- Keeps fingers off the load bars and lugs of a 400 V panel while its inner door is open. The bolts must stay visible.
- Datum: panel centre line (x), underside (height), carriers' front face (depth).
- Pillars: M5, ends at depth 85; x -270, -180 and 138, height 815.
- Four lugs at x -292.5 to -157.5, pitch 45. Their cores, up to 25 thick, leave upward at depth 42.5. A screen behind them has its top edge at 968.
- Three barriers between the lugs are cemented to this part by 14 x 2 tabs at heights 865 and 925.
- Two switches below: fronts at depth 70, tops at 695, x -315 to -135 and -28 to 152. Their screw heads at height 674 reach depth 74.
- Signal tray: x ±120, from height 800 up.
- Neighbouring shield: edges at x 156 and height 668, and at height 834 from x 124 to 156.
- Inner door: back at depth 93. A 6.3 mm cable on 4 mm mounts crosses it at height 950.
- 600 a year.

A see-through barrier that doesn't conduct suggests polycarbonate, here a flame-retardant grade 2 mm thick. At 600 a year a steel-rule die cuts the outline and holes cheaply, and the returns are folded hot.

The main face rests on the pillars, 6 mm behind the inner door. The door's cable needs 4 + 6.3 = 10.3 mm, so over the lugs the sheet steps back 24 mm and leaves 30.

Side returns, 78 deep on the face and 54 on the stepped part, both end 7 mm from the carriers' plane, so a finger can't come round the side. Over the left switch the side return is only 13 deep and stops 2 mm above the case. The lower return is 9 deep and stops 2 mm above the screw heads.

The top return has four notches 27 wide, one for each core. It laps the screen behind, so the two close round each cable.

The sheet is cut away round the signal tray, with 4 mm below it. Six slots take the barriers' tabs. The pillar holes are 6.6 mm for M5 screws, which allows for the hot folds' scatter.

The model, in CadQuery:

```python
"""Load shield. Two folds join its face to the hood over the lugs."""

import cadquery as cq

MAIN_PITCH = 45
BARRIER_THICK = 2
TOP_ROW = 815
ISOLATOR_U = -225
PHASES = ("N", "L1", "L2", "L3")
MAIN_CORE = (42.5, 27)
GUARD_THICK = 2
PILLAR_LENGTH = 85
GUARD_CORNER = 3
RETURN_LAP = 10
GUARD_TOP = 967
STEP_AT, STEP_DROP = (828, 834), 24  # over the lugs the load shield steps back, to give the inner door's lamp cable room at the hinge
LOAD_GUARD = [(-310, 675), (152, 675), (152, 830), (124, 830), (124, 796), (-126, 796), (-126, STEP_AT[0]), (-310, STEP_AT[0])]
LOAD_RETURNS = [((-306, 675), (-140, 675), 9), ((-310, 827), (-310, 699), 78), ((-310, 696), (-310, 679), 13), ((-126, 804), (-126, 827), 78)]
HOOD = [(-310, STEP_AT[1]), (-126, STEP_AT[1]), (-126, GUARD_TOP), (-310, GUARD_TOP)]
HOOD_RETURNS = [((-310, 963), (-310, 835), 54), ((-126, 835), (-126, 963), 54), ((-130, GUARD_TOP), (-306, GUARD_TOP), PILLAR_LENGTH - STEP_DROP - MAIN_CORE[0] + RETURN_LAP)]
LOAD_PILLARS = [(u, TOP_ROW) for u in (ISOLATOR_U - MAIN_PITCH, ISOLATOR_U + MAIN_PITCH, 138)]
LUG_BARRIER_TAB = 14
LUG_BARRIER_TAB_PITCH = 60
CEMENT_GAP = 0.1
LOAD_BARRIERS = (ISOLATOR_U, (895, 895, 895))
CLEARANCE = {3.5: 4, 4: 4.5, 4.2: 4.8, 5: 5.5, 6: 6.6, 8: 9, 10: 11}


def spaced(count, pitch, middle=0):
    return [middle + (k - (count - 1) / 2) * pitch for k in range(count)]


LOAD_PADS = spaced(len(PHASES), MAIN_PITCH, ISOLATOR_U)
fold = 2 * GUARD_THICK


def guard(corners, returns, origin):
    """A clear sheet beside live copper, with its returns folded toward it; the origin is its first screw."""
    origin = cq.Vector(*origin)
    shield = (
        cq.Workplane("XY", origin=-origin)
        .polyline(corners).close()
        .extrude(GUARD_THICK)
        .edges("|Z").fillet(GUARD_CORNER)
    )
    for start, end, depth in returns:
        along = cq.Vector(*end) - cq.Vector(*start)
        edge = cq.Plane(origin=cq.Vector(*start) - origin, xDir=along.cross(cq.Vector(0, 0, 1)), normal=-along)
        shield = shield.union(
            cq.Workplane(edge)
            .moveTo(-1, 0)
            .lineTo(0, 0)
            .tangentArcPoint((GUARD_THICK, -GUARD_THICK), relative=False)
            .lineTo(GUARD_THICK, -depth)
            .lineTo(fold, -depth)
            .lineTo(fold, -GUARD_THICK)
            .tangentArcPoint((0, GUARD_THICK), relative=False)
            .lineTo(-1, GUARD_THICK)
            .close()
            .extrude(-along.Length)
        )
    return shield


def barrier_places(middle, heights, pitch=MAIN_PITCH):
    return list(zip(spaced(len(heights), pitch, middle), heights))


(u0, h0), ((left, _), (right, _)) = LOAD_PILLARS[0], HOOD[:2]
low, high = [h - h0 for h in STEP_AT]

face = (
    guard(LOAD_GUARD, LOAD_RETURNS, LOAD_PILLARS[0])
    .pushPoints(LOAD_PILLARS)
    .circle(CLEARANCE[6] / 2)
    .cutBlind(GUARD_THICK)
)

step = (
    cq.Workplane("YZ", origin=(left - u0, 0, 0))
    .moveTo(low - GUARD_CORNER, 0)
    .lineTo(low, 0)
    .tangentArcPoint((low + GUARD_THICK, -GUARD_THICK), relative=False)
    .lineTo(low + GUARD_THICK, fold - STEP_DROP)
    .tangentArcPoint((high, -STEP_DROP), relative=False)
    .lineTo(high + GUARD_CORNER, -STEP_DROP)
    .lineTo(high + GUARD_CORNER, GUARD_THICK - STEP_DROP)
    .lineTo(high, GUARD_THICK - STEP_DROP)
    .tangentArcPoint((low + fold, fold - STEP_DROP), relative=False)
    .lineTo(low + fold, -GUARD_THICK)
    .tangentArcPoint((low, GUARD_THICK), relative=False)
    .lineTo(low - GUARD_CORNER, GUARD_THICK)
    .close()
    .extrude(right - left)
)

# for barriers that are cemented into the hood
tabs = [(u, h + v) for u, h in barrier_places(*LOAD_BARRIERS) for v in spaced(2, LUG_BARRIER_TAB_PITCH)]
hood = (
    guard(HOOD, HOOD_RETURNS, LOAD_PILLARS[0])
    .pushPoints(tabs)
    .rect(BARRIER_THICK + 2 * CEMENT_GAP, LUG_BARRIER_TAB + 4 * CEMENT_GAP)
    .cutBlind(GUARD_THICK)
)

# notches in the last return
depth = HOOD_RETURNS[-1][2]
notches = (
    cq.Workplane("XZ", origin=(0, GUARD_TOP - h0, 0))
    .pushPoints([(u - u0, -depth) for u in LOAD_PADS])
    .slot2D(2 * RETURN_LAP + MAIN_CORE[1], MAIN_CORE[1], 90)
    .extrude(fold, both=True)
)
hood = hood.cut(notches).translate((0, 0, -STEP_DROP))

result = face.union(step).union(hood)
```
